Keeps two gripper jaws centred by joining their racks.

- The racks lie on opposite sides, with pitch lines 7.5 mm from the pinion's axis: module 0.5, 20°, 5.4 mm wide at the pitch line. With the jaws closed, both have a gap opposite the axis.
- It turns on a drawn-cup needle bearing, 6.5 mm outside and 6 mm long, pressed in, on a 3 mm pin.
- Its pocket is 16.5 mm wide and 6.3 mm deep under its cover.
- It goes in endwise, with both racks already in place.
- Travel: 12.7 mm at each rack, back and forth.
- Worst load: 267 N at each mesh, when one jaw is blocked.
- Each rack gap is cut 0.01 mm wider than nominal; total play per mesh should be 0.02 mm.
- Greased, behind wipers; 600 a year.

Pitch lines 15 mm apart and module 0.5 give 30 teeth. That number is even, so a tooth meets the gap in each rack when the jaws are closed. The outside diameter is 16 mm, which leaves 0.25 mm all round in the pocket.

One blocked jaw puts 267 N on a tooth: 267 / (5.4 × 0.5 × 0.36) is about 275 MPa at the root. Case-hardened 16MnCr5 bears that and resists wear, which would show as lost centring. The blank is turned, hobbed on its bore and hardened. The bore is then ground to 6.485 mm, which grips the bearing and corrects distortion.

The width is 6 mm, equal to the bearing and 0.15 mm clear of the pocket at each end. Teeth are thinned by 0.01 mm, which with the rack's 0.01 mm makes the play asked for. Both ends of the teeth have a 0.3 mm chamfer, so that they slide into the waiting racks.

CAD program (CadQuery, mm):

```python
"""Pinion."""

import math
import cadquery as cq

LEAD = 0.3  # lead-in of the bore, and chamfer on the ends of the teeth
MODULE = 0.5
TEETH = 30
PRESSURE_ANGLE = 20
BACKLASH = 0.01  # on each of pinion and rack; pinions are roll-tested, and picked to run free in their body
PITCH_R = MODULE * TEETH / 2
PINION_D = MODULE * (TEETH + 2)
PINION_L = 6
RACK_STEP = math.pi * MODULE
NEEDLE_OD = 6.5
PINION_BORE = NEEDLE_OD - 0.015  # N6, the cup's press fit


def turned(*corners):
    """A solid of revolution about z through (diameter, z) corners."""
    return (
        cq.Workplane("XZ")
        .polyline([(d / 2, z) for d, z in corners])
        .close()
        .revolve(360, (0, 0, 0), (0, 1, 0))
    )


def tooth_flank(side):
    """Points on the involute of the tooth that points along +x."""
    pressure = math.radians(PRESSURE_ANGLE)
    base, points = PITCH_R * math.cos(pressure), []
    for k in range(6):
        r = base + (PINION_D / 2 - base) * (k / 5) ** 1.5
        roll = math.acos(base / r)
        angle = (RACK_STEP / 2 - BACKLASH) / (2 * PITCH_R) + math.tan(pressure) - pressure - math.tan(roll) + roll
        points.append((r * math.cos(angle), side * r * math.sin(angle)))
    return points


root_r = PITCH_R - 1.25 * MODULE
right, left = tooth_flank(-1), tooth_flank(1)
tooth = (
    cq.Workplane("XY")
    .moveTo(right[0][0] * 0.9, right[0][1] * 0.9)
    .lineTo(*right[0])
    .spline(right[1:], includeCurrent=True)
    .threePointArc((PINION_D / 2, 0), left[-1])
    .spline(left[-2::-1], includeCurrent=True)
    .lineTo(left[0][0] * 0.9, left[0][1] * 0.9)
    .close()
    .extrude(PINION_L)
)
teeth = cq.Workplane("XY").polarArray(0, 0, 360, TEETH).eachpoint(tooth.val())

# the bore with its lead-ins, and the chamfered ends of the teeth
blank = turned(
    (PINION_BORE + 2 * LEAD, 0),
    (PINION_D - 2 * LEAD, 0),  # the teeth slide into mesh
    (PINION_D + 2 * LEAD, 2 * LEAD),
    (PINION_D + 2 * LEAD, PINION_L - 2 * LEAD),
    (PINION_D - 2 * LEAD, PINION_L),
    (PINION_BORE + 2 * LEAD, PINION_L),
    (PINION_BORE, PINION_L - LEAD),
    (PINION_BORE, LEAD),
)

pinion = cq.Workplane("XY").circle(root_r).extrude(PINION_L).union(teeth).intersect(blank)

result = pinion
```
